This is the turning floor of a studio camera's pan head. It joins the pan spindle to the upright plate that carries the camera, and holds the pan motor.

Datum: pan axis at its top face, z up; camera towards +y.

- Spindle: 98 mm flange at z = -15, four M8 threads on a 78 mm circle, a pilot of 39.95 x 6 mm.
- Fixed gear about the axis: 224 mm across, z = -16 to -28.
- Motor on top at (0, -130): 22 mm pilot, four M4 threads on a 35 mm circle. Its 44 mm pinion meshes with the fixed gear.
- Upright plate on top: foot 266 x 35 mm, centred on y = -87.5, M10 threads at x = ±35 and ±100.
- A padded M10 stop screw enters from -x at y = 0, z = -37.
- Two dust covers close the underside; the column's roof is at z = -88.
- The upright brings 1.4 kN and 350 N m about x. 40 a year.

The gear has to run inside and the load stands on top, so the part is a shallow tray turned upside down. It is milled from 6061-T6: 40 a year do not pay for a casting pattern.

The roof is 15 mm thick. Across the countersinks of the four M10 screws, 176 mm of width remains, and 350,000 / 6,615 mm³ = 53 MPa even without the side walls' help. Those screws are countersunk from below, because the fixed gear lies 1 mm under the roof.

The tray is 266 mm wide and 53 mm deep, with a half-round end of 133 mm radius towards +y and a square end at y = -175. Its 12 mm walls leave 9 mm round the gear, hold the stop screw's thread, and take six M3 threads for the covers. Inner corners of 12 mm radius suit a stout cutter. The spindle and motor seats are bored in the same set-up as the hollow, which fixes the gears' 130 mm centre distance.

The part in CadQuery (millimetres):

```python
"""Pan base."""

import math
import cadquery as cq

UNC = 9.525  # 3/8-16 UNC, the ISO 1222 camera screw
PITCH = {3: 0.5, 4: 0.7, 5: 0.8, 6: 1, 8: 1.25, 10: 1.5, UNC: 25.4 / 16}
CORE = {3: 2.5, 4: 3.3, 5: 4.2, 6: 5, 8: 6.8, 10: 8.5, UNC: 8}
CLEARANCE = {3: 3.4, 4: 4.5, 5: 5.5, 6: 6.6, 8: 9, 10: 11, UNC: 10.5}
SINK = 2.24  # ISO 10642 head diameter over thread diameter
LEAD_IN = 0.5


def polar(radius, angle, centre=(0, 0)):
    return centre[0] + radius * math.cos(math.radians(angle)), centre[1] + radius * math.sin(math.radians(angle))


def circle_of(diameter, count=4, start=45, centre=(0, 0)):
    return [polar(diameter / 2, start + k * 360 / count, centre) for k in range(count)]


CHASSIS_T = 15
FLANGE_SCREWS = circle_of(78)
PILOT_D = 40
MODULE = 2
PINION_TEETH = 20
PAN_TEETH = 110
PAN_CENTRES = MODULE * (PAN_TEETH + PINION_TEETH) / 2
MOTOR_PILOT = 22
MOTOR_SCREWS = circle_of(35, centre=(0, -PAN_CENTRES))
HEAD_HALF = 133
PAN_H = 53
PAN_FRONT = -175
PAN_WALL = 12
PAN_CORNER = 12
ARCH_SCREWS_X, UNDER_SCREWS = (-100, -35, 35, 100), ((20, -169), (127, -150), polar(127, 80))
SLEEVE_DROP = 37
ARCH_Y = -105
ARCH_T = 35


def countersink(body, size, places):
    """Countersunk screw holes through the chassis plate, heads on its underside."""
    # local x runs backwards here; the screw patterns are symmetric about x = 0
    underside = cq.Workplane(cq.Plane(origin=(0, 0, -CHASSIS_T), xDir=(-1, 0, 0), normal=(0, 0, -1)))
    return (
        body.copyWorkplane(underside)
        .pushPoints(places)
        .cskHole(CLEARANCE[size], size * SINK, 90, CHASSIS_T)
    )


def tap_blind(size, places, z, depth):
    """Threads of that depth, upwards from z, in holes drilled three pitches deeper."""
    core, end = CORE[size] / 2, depth + 3 * PITCH[size]
    tool = (
        cq.Workplane("XZ")
        .polyline([(0, 0), (size / 2, 0), (size / 2, depth), (core, depth), (core, end), (0, end + 0.6 * core)])
        .close()
        .revolve(360, (0, 0, 0), (0, 1, 0))
        .val()
    )
    return cq.Workplane("XY", origin=(0, 0, z)).pushPoints(places).eachpoint(lambda loc: tool.moved(loc), True)


def pan_plan(z, inset=0, radius=5):
    r, front = HEAD_HALF - inset, PAN_FRONT + inset
    return (
        cq.Workplane("XY", origin=(0, 0, z))
        .moveTo(-r, 0)
        .lineTo(-r, front + radius)
        .tangentArcPoint((-r + radius, front), relative=False)
        .lineTo(r - radius, front)
        .tangentArcPoint((r, front + radius), relative=False)
        .lineTo(r, 0)
        .threePointArc((0, r), (-r, 0))
        .close()
    )


UNDER_PLACES = [(s * x, y) for s in (1, -1) for x, y in UNDER_SCREWS]
ARCH_PLACES = [(x, ARCH_Y + ARCH_T / 2) for x in ARCH_SCREWS_X]

top = cq.Workplane("XY")
west = cq.Workplane(cq.Plane(origin=(-HEAD_HALF, 0, -SLEEVE_DROP), xDir=(0, 1, 0), normal=(-1, 0, 0)))

base = pan_plan(-PAN_H).extrude(PAN_H)
base = base.cut(pan_plan(-PAN_H, PAN_WALL, PAN_CORNER).extrude(PAN_H - CHASSIS_T))

# pilot bore with a lead-in on the underside
base = (
    base.copyWorkplane(cq.Workplane(cq.Plane(origin=(0, 0, -CHASSIS_T), xDir=(-1, 0, 0), normal=(0, 0, -1))))
    .pushPoints([(0, 0)])
    .cskHole(PILOT_D, PILOT_D + 2 * LEAD_IN, 90, CHASSIS_T)
)
base = base.copyWorkplane(top).pushPoints(FLANGE_SCREWS).hole(CLEARANCE[8], CHASSIS_T)

# gearhead's pilot hole and its four screws
base = base.copyWorkplane(top).pushPoints([(0, -PAN_CENTRES)]).hole(MOTOR_PILOT, CHASSIS_T)
base = countersink(base, 4, MOTOR_SCREWS)

# a thread right through the west wall
base = base.copyWorkplane(west).pushPoints([(0, 0)]).hole(10, 2 * PAN_WALL)

base = countersink(base, 10, ARCH_PLACES)
base = base.cut(tap_blind(3, UNDER_PLACES, -PAN_H, 8))

result = base
```
